A robot's forearm is an eight-sided box, split lengthwise so that its harness can be laid in. This part closes the open half.

- Datum: the shoulder of the wrist-end neck, where the cover starts.
- The other half: 104 mm across flats, 2 mm walls, plain edges on the middle plane, and five open slots of 36 by 5 mm across its flat face. It ends in a half round of 52 mm radius about the elbow axis, 301 mm from the datum.
- Its M3 screws enter from the sides, 4.5 mm beyond the parting: at 34, 89, 144 and 199 mm on each side, and two round the end at 60° to either side of the forearm's line. Two more on each side, at 216 and 240 mm, also hold a guard.
- The neck's eight-sided spigot reaches 14 mm in, with three pairs of M4 threads at 7 mm. It is 99.9 mm across flats, but narrowed to 92.9 mm between the two sides where the seams run.
- Load: 190 N m of twist along the forearm.
- Air must escape during ascent. A self-adhesive vent filter, 27 by 27 mm, is at hand.
- Four a year.

Twist decides this part. An open trough is weak in torsion, so the cover has to close the section and not just hide it. Closed, 190 N m gives a shear flow of 190,000 / (2 x 8,600 mm²) = 11 N/mm. That is about 3.3 kN along each straight seam, or 550 N for each of its six screws.

The cover needs thread behind the other half's thin wall. A lip 9 mm high and about 3.5 mm thick therefore runs along both sides and round the elbow end, and slips inside that wall with 0.05 mm of play. All fourteen M3 threads lie in the middle of its height. The side walls that carry the lip are 5.5 mm thick; the slanted faces and the flat one are 2 mm.

I mill it from 7075 plate, inside first, while the plate is still stiff. A 12 mm hole in the flat face, under a bonded filter, lets the air out. Four 4 mm holes lie farther along. They are open, like the slots in the other half, so air leaves there too, and the filter keeps no dirt out of the forearm. The five slots alone open about 870 mm², against 113 mm² for the 12 mm hole, so that hole and its filter can be left out.

The model, in CadQuery:

```python
"""Forearm cover. z runs from the wrist toward the elbow, with the brief's datum at z = 74; the parting is at x = 0, and the cover closes the +x side."""

from math import pi, tan
import cadquery as cq

CLEARANCE = {3: 3.4, 4: 4.5, 5: 5.5, 6: 6.6}

FLATS = 104  # of the eight-sided link
WALL = 2  # drums, necks and link shells
FOREARM = 375
SHELL_AT = 74
SHELL_LAP = 14
SHELL_SCREW_PITCH = 22
LIP, LIP_HEIGHT, SHELL_PLAY = 3.5, 9, 0.05
SEAM_SCREWS = (108, 163, 218, 273)
GUARD_AT = 302
GUARD_SCREW_PITCH = 24
COVER_VENT_AT, COVER_HOLE, COVER_HOLES = 118, 4, [(y, z) for y in (-14, 14) for z in (150, 265)]
FILTER_HOLE = 12


def shell_wall():
    """A quarter of a link's wall as (across, depth from the parting): outside first, from the middle of its floor."""
    half, floor = FLATS / 2, FLATS / 2 - WALL
    inner = floor - LIP
    return [
        (0, half),
        (half * tan(pi / 8), half),
        (half, half * tan(pi / 8)),
        (half, 0),
        (floor - SHELL_PLAY, 0),
        (floor - SHELL_PLAY, -LIP_HEIGHT),
        (inner, -LIP_HEIGHT),
        (inner, floor * (1 + tan(pi / 8)) - inner),
        (floor * tan(pi / 8), floor),
        (0, floor),
    ]


def shell_section():
    """Half a link across its axis, with a lip on both edges."""
    wall = shell_wall()[1:-1]
    return [(depth, -y) for y, depth in wall] + [(depth, y) for y, depth in reversed(wall)]


half = FLATS / 2
straight = (
    cq.Workplane("XY", origin=(0, 0, SHELL_AT))
    .polyline(shell_section())
    .close()
    .extrude(FOREARM - SHELL_AT)
)
heel = (
    cq.Workplane("XY", origin=(0, 0, FOREARM))
    .polyline([(depth, y) for y, depth in shell_wall()])
    .close()
    .revolve(180, (0, 0, 0), (1, 0, 0))
)
cover = straight.union(heel)

# Three pairs of screws hold a shell on the neck's spigot.
shell_holes = (
    cq.Workplane("YZ", origin=(half, 0, 0))
    .pushPoints([(side * SHELL_SCREW_PITCH / 2, SHELL_AT + SHELL_LAP / 2) for side in (-1, 1)])
    .circle(CLEARANCE[4] / 2)
    .extrude(-WALL)
)
for angle in (-45, 0, 45):
    cover = cover.cut(shell_holes.rotate((0, 0, 0), (0, 0, 1), angle))

# A guard lies over the seam on each side of the forearm, ahead of the elbow.
guard_screws = [GUARD_AT + side * GUARD_SCREW_PITCH / 2 for side in (-1, 1)]
seam_holes = (
    cq.Workplane("XZ")
    .pushPoints([(-LIP_HEIGHT / 2, z) for z in (*SEAM_SCREWS, *guard_screws)])
    .circle(3 / 2)
    .extrude(half, both=True)
)
cover = cover.cut(seam_holes)

heel_hole = (
    cq.Workplane("XY", origin=(-LIP_HEIGHT / 2, 0, FOREARM + half))
    .circle(3 / 2)
    .extrude(-(WALL + LIP + 1))
)
for angle in (-60, 60):
    cover = cover.cut(heel_hole.rotate((0, 0, FOREARM), (1, 0, FOREARM), angle))

vents = (
    cq.Workplane("YZ", origin=(half, 0, 0))
    .pushPoints([(0, COVER_VENT_AT)])
    .circle(FILTER_HOLE / 2)
    .extrude(-WALL)
)
cover_holes = (
    cq.Workplane("YZ", origin=(half, 0, 0))
    .pushPoints(COVER_HOLES)
    .circle(COVER_HOLE / 2)
    .extrude(-WALL)
)
cover = cover.cut(vents).cut(cover_holes)

result = cover
```
